Loose weights for a balance hang from a pin on the beam by a flat tab. Datum: the weight's top face.

- The weight's top is a 3 mm roof with a slot 14.2 × 1.6 mm. Below it is a bore of at least 24 mm, open at the bottom for assembly.
- Pin: horizontal, with a V groove 2.6 mm in diameter at its root, a 4.8 mm tip outside it and an 8 mm collar inside it. The tab must pass the tip, never the collar, and settle at the groove's root.
- The beam reaches 7.5 mm below the pin's axis, right above the weight, and tilts 2 degrees each way.
- Load 2.9 N; picked up by the fingers daily.
- 30,000 a year, three for each balance.

A 1.6 mm slot calls for 1.5 mm sheet, and mild steel DC01, nickel plated, is ample for 2.9 N.

The tab goes in from below. It is 12 mm wide with an 18 mm foot, which catches 1.9 mm of roof beyond each end of the slot, so the load does not depend on adhesive.

The hole is 6.5 mm, between the 4.8 mm tip and the 8 mm collar. Its rim is coined to a 45 degree bevel, 1.1 mm deep. This leaves an edge 0.4 mm thick that drops almost to the root of the groove, where the full sheet would ride higher on the flanks.

The hole's centre is 8.5 mm up. Hung on the groove, the weight's top is then about 8.5 + 3.25 - 1.45 = 10.3 mm below the pin's axis, 2.8 mm clear of the level beam and about 2 mm when it tilts. Above the hole 6.7 mm of sheet remains for the fingers, with its corners rounded to 3 mm.

The part in CadQuery (millimetres):

```python
"""Tab."""

import cadquery as cq

WEIGHT_ROOF = 3
TAB_W, TAB_H, TAB_T, TAB_HOLE, TAB_HOLE_Z = 12, 18.5, 1.5, 6.5, 8.5
TAB_BEVEL = 1.1  # narrows the hole's rim to an edge that centres in the hanger pin's groove
TAB_OUTLINE = [(9, -WEIGHT_ROOF - 3, 1), (9, -WEIGHT_ROOF, 0.8), (TAB_W / 2, -WEIGHT_ROOF, 0.5), (TAB_W / 2, TAB_H, 3)]


def both_sides(half):
    """Corners (x, y[, radius]) and their mirror images across x = 0."""
    return half + [(-x, *rest) for x, *rest in reversed(half)]


corners = both_sides(TAB_OUTLINE)
tab = cq.Workplane("XY").polyline([(x, y) for x, y, _ in corners]).close().extrude(TAB_T)
for x, y, radius in corners:
    tab = tab.edges("|Z").edges(cq.selectors.NearestToPointSelector((x, y, TAB_T / 2))).fillet(radius)

result = (
    tab.faces(">Z")
    .workplane(origin=(0, TAB_HOLE_Z, TAB_T))
    .cskHole(TAB_HOLE, TAB_HOLE + 2 * TAB_BEVEL, 90)
)
```
